- A hand-turned screw sets the height of a gauge slide. This part hangs the screw on the fixed head that it passes through.
- Screw: plain shank, 7.96 across, upright. It turns in a bronze bush, 12 outside, whose end is flush with the head's flat top.
- A clip under the head stops the screw from rising. End play must be adjustable to about 0.05 mm at assembly.
- Above it sits a knob, 44 across, pinned to the same shank. The knob's underside must be at least 18 mm over the head, so that knuckles clear it.
- Load: 20 N downward from slide and gauge; slow turning by hand.
- 30 a year.

Adjustable end play means that the part must slide on the shank and be locked where it is wanted. I turn a ring from 6061 bar, ream it to 8, and lock it with one M5 set screw at mid-height. At assembly the shank is pulled up until its clip bears under the head, and held there while the ring is pressed down on a 0.05 feeler and tightened; 20 N is little for such a screw. Without the pull, the gap over the clip would add to the end play.

The ring is 21 high, which keeps the knob clear of the head and gives the bore a long hold on the shank, so the lower face runs true. Its diameter of 44 matches the knob, so the two read as one grip. It also leaves 18 mm of wall, in which a 16 mm set screw disappears completely. The lower face reaches well past the 12 mm bush and rests on the head too. Both outer edges are chamfered by 1 mm for the fingers.

CAD program (CadQuery, mm):

```python
"""Thrust collar."""

import cadquery as cq

COLLAR = (44, 21)

collar = (
    cq.Workplane("XY")
    .circle(COLLAR[0] / 2)
    .extrude(COLLAR[1])
    .edges("%CIRCLE")
    .chamfer(1)
    .faces(">Z")
    .workplane(origin=(0, 0, COLLAR[1]))
    .hole(8)
)

# Radial hole from the +Y side into the bore
radial_hole = (
    cq.Workplane("XZ", origin=(0, 0, COLLAR[1] / 2))
    .circle(5 / 2)
    .extrude(-COLLAR[0])
)

result = collar.cut(radial_hole)
```
